One of two posts that hold a small robot's bridge above its base, this column is also the way up for the bridge's wiring. With x from its own middle, y back from the beam's rail face and z up from the bench, the base wall lies at x 15 and offers slots for M5 screws at y 8 and 44, z 26 and 94, and 5 mm dowels at y 8, z 47 and 73; the beam's end block sits on top at z 370 with M6 screws at y −7 and 23. Nine leads and tubes up to 7 mm thick come through the base wall at y 40, z 60; all rise into the beam except a screen's 5 mm lead, which leaves on the outside at y 46, z 345. The screen's bracket, also outside, has M5 screws at y 0 and 16, z 326 and 362, and loads them with 12 N m, while the beam pushes sideways with 95 N at z 411. Annual quantity: 200.

The column has to be a beam and a duct at once, so it is a 6063 extrusion of 30 x 80 mm, sawn to 360 mm, drilled and anodised.

Two webs make three cells. The rear one is 22 x 35.5 mm, less the bulge of a screw port, and takes the leads three by three. Each web carries a round port, tapped M6 at the top for the end block.

The side walls are 4 mm. Even with the holes at z 94 taken off, the section keeps about 100,000 mm⁴, and 95 N at 317 mm with the screen's 12 N m gives about 6 MPa. Between the webs the outer wall is thickened to 8 mm, so that the screen's M5 holes have ten threads.

The base screws bear on the inner wall, and 9.5 mm holes outside let their heads and the key through. The upper dowel hole is round and sets the place; the lower is an upright slot, so it only sets the column plumb and the dowels can't fight.

The part in CadQuery (millimetres):

```python
"""Left column."""

import cadquery as cq


def grid(us, vs):
    return [(u, v) for u in us for v in vs]


def both(size, middle=0):
    return (middle - size, middle + size)


CLEARANCE = {3: 3.4, 4: 4.5, 5: 5.5, 6: 6.6, 8: 9}
LEAD_IN = 0.4
SLIP = 0.03
FOOT_H = 10
DECK_Z = 110
WALL = 3
SLOT_Z = (26, 94)
MID_Z = (FOOT_H + DECK_Z) / 2
BEAM_Y, BEAM_Z = 492, 411
BEAM_H = 82
BEAM_REAR = 63
COLUMN_W, COLUMN_FRONT, COLUMN_WALL, COLUMN_PAD = 30, 475, 4, 8
COLUMN_TOP = BEAM_Z - BEAM_H / 2
COLUMN_PORTS, COLUMN_SCREWS = (-7, 23), grid((500, 536), SLOT_Z)
COLUMN_DOWELS = grid([500], both(13, MID_Z))  # the upper one sets the column's place; the lower stands in a slot and sets it plumb
DUCT_Y, DUCT_D = 532, 25
YOKE_SCREWS = grid(both(8, 500), (326, 362))
ARM_BAR_Z = (322, 368)
SCREEN_HOLE_Z = sum(ARM_BAR_Z) / 2

inside, outside = COLUMN_W / 2, -COLUMN_W / 2
screws = [(y - BEAM_Y, z) for y, z in COLUMN_SCREWS]
slot, dowel = [(y - BEAM_Y, z) for y, z in COLUMN_DOWELS]
ports = grid([0], COLUMN_PORTS)

front, rear = COLUMN_FRONT - BEAM_Y, BEAM_REAR
depth, middle = rear - front, (front + rear) / 2
height = COLUMN_TOP - FOOT_H

base = cq.Workplane("XY", origin=(0, 0, FOOT_H))
inner_face = cq.Workplane("YZ", origin=(inside, 0, 0))
outer_face = cq.Workplane("YZ", origin=(outside, 0, 0))

# About the column's own middle line; its rear cell is the cable duct.
cavity = (
    base.center(0, middle)
    .rect(COLUMN_W - 2 * COLUMN_WALL, depth - 2 * WALL)
    .extrude(height)
    .edges("|Z")
    .fillet(1)
)
ribs = base.pushPoints(ports).rect(COLUMN_W, WALL).extrude(height)
pad = (
    base.center(outside + COLUMN_PAD / 2, sum(COLUMN_PORTS) / 2)
    .rect(COLUMN_PAD, COLUMN_PORTS[1] - COLUMN_PORTS[0])
    .extrude(height)
)  # takes the screen arm's screws
bosses = base.pushPoints(ports).circle(5.5).extrude(height)
bores = base.pushPoints(ports).circle(2.5).extrude(height)
lines = (
    base.pushPoints(grid([inside], (front + 13, rear - 6)))
    .rect(2.4, 2)
    .extrude(height)
)  # lines on the inner face

post = (
    base.center(0, middle)
    .rect(COLUMN_W, depth)
    .extrude(height)
    .edges("|Z")
    .fillet(2)
    .cut(cavity)
    .union(ribs)
    .union(pad)
    .union(bosses)
    .cut(bores)
    .cut(lines)
)

dowel_slot = (
    inner_face.center(*slot)
    .rect(2 * 2.53, 2 * 3.5)
    .extrude(-COLUMN_WALL)
    .edges("|X")
    .fillet(2.5)
)
post = post.cut(dowel_slot)

# Threads in the screw ports
post = (
    post.copyWorkplane(cq.Workplane("XY", origin=(0, 0, COLUMN_TOP)))
    .pushPoints(ports)
    .hole(6, 18)
)

# Holes from the inner face
post = (
    post.copyWorkplane(inner_face)
    .pushPoints(screws)
    .hole(CLEARANCE[5], COLUMN_WALL)
    .copyWorkplane(inner_face)
    .pushPoints([dowel])
    .cskHole(5 + SLIP, 5 + SLIP + 2 * LEAD_IN, 90, COLUMN_WALL)
    .copyWorkplane(inner_face)
    .pushPoints([(DUCT_Y - BEAM_Y, MID_Z)])
    .hole(DUCT_D, COLUMN_WALL)
)

# Holes from the outer face
pad_access = outer_face.pushPoints(screws[:2]).circle(9.5 / 2).extrude(COLUMN_PAD)
wall_access = outer_face.pushPoints(screws[2:]).circle(9.5 / 2).extrude(COLUMN_WALL)
screen_hole = (
    outer_face.center(DUCT_Y + 6 - BEAM_Y, SCREEN_HOLE_Z)
    .circle(12 / 2)
    .extrude(COLUMN_WALL)
)
yoke_threads = (
    outer_face.pushPoints([(y - BEAM_Y, z) for y, z in YOKE_SCREWS])
    .circle(5 / 2)
    .extrude(COLUMN_PAD)
)

result = post.cut(pad_access).cut(wall_access).cut(screen_hole).cut(yoke_threads)
```
